- Final gear on a mobile robot's wheel shaft.
- It meshes with a hardened pinion: 24 teeth, module 1.5, 20° pressure angle, 16 wide, on a shaft 48 away. It should turn at 0.6 of the pinion's speed.
- The shaft seat is 17 across, with a parallel key 5 wide and 14 long that stands 2 above it.
- Along the shaft, 16 is free between a collar 26 across and a shim.
- The housing leaves a radius of 34.
- Torque 7.5 N m continuous and 15 N m peak, both ways, at up to 210 rpm, in grease.
- 200 a year.

A centre distance of 48 at module 1.5 calls for 64 teeth in the pair, so this gear has 40. That gives the wanted 0.6. Its tip circle is 63, which leaves 2.5 mm to the housing.

At peak torque the teeth carry 15 N m / 30 mm = 500 N. Over the full 16 mm width, with a form factor of 0.39, the root sees 500 / (16 x 1.5 x 0.39) = 53 MPa. Wear against the hard pinion matters more than strength, so the gear is 42CrMo4, hobbed and then hardened. The bore is ground afterwards to true it.

The teeth are cut 0.1 mm thin for backlash. The keyway is 2.3 deep, which clears the key's top by 0.3. The body stays a plain disc, and both ends of the bore have a 0.5 mm lead-in.

CAD program (build123d, mm):

```python
"""Wheel gear."""

import math
from build123d import *

LEAD_IN = 0.5


def turned(point, angle):
    c, s = math.cos(math.radians(angle)), math.sin(math.radians(angle))
    return (point[0] * c - point[1] * s, point[0] * s + point[1] * c, *point[2:])


MODULE = 1.5
GEAR_TEETH = 40
GEAR_W = 16
BACKLASH = 0.1
INNER_BEARING = (17, 35, 10)
KEY_W = 5
KEY_IN_HUB = 2.3
KEYWAY_R = 0.5
UP = (Align.CENTER, Align.CENTER, Align.MIN)
CUT = Mode.SUBTRACT


def rod(d, low, high, points=((0, 0),), plane=Plane.XY, mode=Mode.ADD):
    """Round bars, or with CUT holes, between two heights over a plane, in the piece being built."""
    with Locations(*[plane.location * Pos(x, y, low) for x, y in points]):
        Cylinder(d / 2, high - low, align=UP, mode=mode)


def holes(d, low, high, points=((0, 0),), plane=Plane.XY):
    rod(d, low, high, points, plane, CUT)


def slab(length, width, low, high, radius=0, points=((0, 0),), plane=Plane.XY, mode=Mode.ADD):
    """Rounded rectangular blocks, or with CUT pockets, between two heights over a plane."""
    with BuildSketch() as outline:
        with Locations(*points):
            RectangleRounded(length, width, radius) if radius else Rectangle(length, width)
    extrude(plane.offset(low) * outline.sketch, high - low, dir=plane.z_dir, mode=mode)


def lead_in(d, z, way, points=((0, 0),), size=LEAD_IN):
    """A 45 degree chamfer at the mouths of holes that run from height z along way (1 or -1)."""
    with Locations(*[Location((x, y, z), (90 - 90 * way, 0, 0)) for x, y in points]):
        Cone(d / 2 + size, d / 2 - 0.1, size + 0.1, align=UP, mode=CUT)


def involute_outline(teeth):
    """A spur gear with a 20 degree pressure angle and a tooth on +X."""
    pitch_r = MODULE * teeth / 2
    base_r, tip_r, root_r = pitch_r * math.cos(math.radians(20)), pitch_r + MODULE, pitch_r - 1.25 * MODULE

    def half_angle(r):
        rolled = lambda radius: math.tan(a := math.acos(min(base_r / radius, 1))) - a
        return math.degrees((math.pi * MODULE / 2 - BACKLASH) / 2 / pitch_r + rolled(pitch_r) - rolled(r))

    radii = [root_r + (tip_r - root_r) * k / 6 for k in range(7)]
    rise, fall = ([turned((r, 0), way * half_angle(r)) for r in radii] for way in (-1, 1))
    step = 360 / teeth
    with BuildLine() as tooth:
        Spline(*rise)
        ThreePointArc(rise[-1], (tip_r, 0), fall[-1])
        Spline(*fall[::-1])
        ThreePointArc(fall[0], turned((root_r, 0), step / 2), turned(rise[0], step))
    with BuildSketch() as outline:
        add(Face(Wire([edge.rotate(Axis.Z, k * step) for k in range(teeth) for edge in tooth.edges()])))
    return outline.sketch


def keyed_bore(d, low, high):
    holes(d, low, high)
    slab(d / 2 + KEY_IN_HUB, KEY_W, low, high, KEYWAY_R, [((d / 2 + KEY_IN_HUB) / 2, 0)], mode=CUT)
    lead_in(d, low, 1)
    lead_in(d, high, -1)


teeth = GEAR_TEETH
bore = INNER_BEARING[0]

with BuildPart() as gear:
    extrude(involute_outline(teeth), GEAR_W)
    keyed_bore(bore, 0, GEAR_W)

result = gear.part
```
